- Top, front and back of a foam-filled freezer lid, 806 mm deep. 400 a year.
- Datum: the lid's lower left front corner. End plates' inner faces: x 1.2 and 1525.8.
- The console alongside sets the profile: 50 mm high in front, sloping to 84 mm at y 175.
- A laminate underside starts 8 mm inside front and back. The gasket presses on it from 27.5 mm inward, where steel would conduct heat.
- Top: 32 mm sleeves at x 510 and 1020, y 495.
- Front: M5 handle screws at x 613 and 917, z 19 and 38; M3 keeper screws at x 1220.5 and 1237.5, z 10.
- Back: M6 hinge screws at x 135, 205, 730, 800, 1325 and 1395, z 41 and 65.
- Tapped plates back the screws; handle pull 250 N.
- Springs balance the lid's 25 kg. Wiped with 70% ethanol.
- The shop's press brake is too short.

One sheet of DC01 makes the top, slope, front, back and both lower flanges, so the outer faces that people wipe have no long seam. Since the brake is too short, the sheet is punched flat and then folded by a jobbing shop on a brake of 2 m. Roll forming would need its own set of rolls for only 610 m a year. All folds run from end to end, and the lid's ends are separate plates.

- **Thickness:** 1.2 mm. The skin weighs about 0.975 x 1.525 x 1.2 x 7.85 = 14 kg, already over half of the 25 kg that the springs balance. Sheet of 1.5 mm would add 3.5 kg.
- **Flanges:** 18 mm wide. They lap the laminate by 10 mm and stop 9.5 mm short of the gasket, so no steel bridges the seal.
- **Bends:** five, with inner radii of 5 mm at the two ends of the slope and 2 mm elsewhere.
- **Holes:** 32.4 mm for the sleeves, which leaves 0.2 mm all round, and clearance holes for the screws.
- **Foaming:** a 25 mm filling hole in the back at x 467, z 42, and 5 mm vents at x 30, 1062 and 1497, z 42. The lid is foamed once it is closed, the sleeves fill their own holes, and the ends and the laminate have none, so without these four the foam would have no way in and the air no way out. The lid is foamed with its back uppermost. There the three plates behind the hinge screws reach from fold to fold and part the air into four bays, so each bay has one of the holes. The four holes are then plugged.

Powder coating protects the steel from water and cleaning agents.

The part in build123d (millimetres):

```python
"""Lid skin."""

from build123d import *

DEPTH = 806
CHEST = 1530
BOTTOM = 25  # the cabinet's ground clearance
RIM = BOTTOM + 800
TOP = RIM + 102
SHEET = 1.2
LID_Z, LID_L = RIM + 18, CHEST - 3
LID_H, NOSE_H, SLOPE_RUN, LID_FLANGE = TOP - LID_Z, 50, 175, 18
EDGE_R, NOSE_R = 2, 5
HANDLE_L = 366
HANDLE_HOLE_IN, HANDLE_HOLE_Z = 31, (19, 38)
HANDLE_HOLES = [(CHEST / 2 + s * (HANDLE_L / 2 - HANDLE_HOLE_IN), z) for s in (-1, 1) for z in HANDLE_HOLE_Z]
SLEEVE_D = 32
LID_PORTS = [(CHEST / 3, 495), (2 * CHEST / 3, 495)]
PAIR_X, PAIR_PITCH = (170, CHEST / 2, CHEST - 170), 70
HINGE_X = [x + s * PAIR_PITCH / 2 for x in PAIR_X for s in (-1, 1)]
PIVOT_Z = RIM + 45
WING_HOLE_Z = (14, 38)
LATCH_X = 1229
KEEPER_HOLES = [(-8.5, 28), (8.5, 28)]
KEEPER_TAPS = [(LATCH_X + x, z + RIM - LID_Z) for x, z in KEEPER_HOLES]
FILL_HOLE, FILL_D = (467, LID_H / 2), 25  # for the foam; plugged afterwards, like the vents
VENTS, VENT_D = [(x, LID_H / 2) for x in (30, 1062, 1497)], 5  # one for each other bay between the hinge plates
CLEAR = {3: 3.4, 4: 4.5, 5: 5.5, 6: 6.6, 8: 9, 10: 11}
FACES = {"X": (Plane.YZ, 1), "Y": (Plane.XZ, -1), "Z": (Plane.XY, 1)}


def cut(tool):
    add(tool, mode=Mode.SUBTRACT)


def along(axis, section, start, end):
    """A sketch, extruded along an axis. It is drawn in y, z for X; x, z for Y; x, y for Z."""
    plane, way = FACES[axis]
    return Part([Solid.extrude(plane.offset(way * start) * face, plane.z_dir * way * (end - start)) for face in section.faces()])


def strip(points, t, radii=None):
    """The section of a folded sheet. The points follow one face; the metal lies to their left."""
    q = [Vector(v) for v in points]
    left = [(b - a).normalized().rotate(Axis.Z, 90) for a, b in zip(q, q[1:])]
    middle = [v + (m + n) * (t / 2 / (1 + m.dot(n))) for v, m, n in zip(q, left[:1] + left, left + left[-1:])]
    with BuildSketch() as s:
        with BuildLine():
            FilletPolyline(middle, radius=[r + t / 2 for r in radii or [t] * (len(q) - 2)])
        trace(line_width=t)
    return s.sketch


def pattern(sketch, spots):
    return Sketch([Pos(spot) * sketch.face() for spot in spots])


def rounds(axis, spots, d, start, end):
    with BuildSketch() as s:
        Circle(d / 2)
    return along(axis, pattern(s.sketch, spots), start, end)


LID_EDGE = [(DEPTH, 0, EDGE_R), (DEPTH, LID_H, EDGE_R), (SLOPE_RUN, LID_H, NOSE_R), (0, NOSE_H, NOSE_R), (0, 0, EDGE_R)]

with BuildPart() as p:
    add(along("X", strip([(DEPTH - LID_FLANGE, 0), *(q[:2] for q in LID_EDGE), (LID_FLANGE, 0)], SHEET, [q[2] for q in LID_EDGE]), SHEET, LID_L - SHEET))
    cut(rounds("Z", LID_PORTS, SLEEVE_D + 0.4, NOSE_H, LID_H))
    cut(rounds("Y", HANDLE_HOLES, CLEAR[5], 0, SHEET))
    cut(rounds("Y", KEEPER_TAPS, CLEAR[3], 0, SHEET))
    cut(rounds("Y", [(x, PIVOT_Z - LID_Z + z) for x in HINGE_X for z in WING_HOLE_Z], CLEAR[6], DEPTH - SHEET, DEPTH))
    cut(rounds("Y", [FILL_HOLE], FILL_D, DEPTH - SHEET, DEPTH))
    cut(rounds("Y", VENTS, VENT_D, DEPTH - SHEET, DEPTH))

result = p.part
```
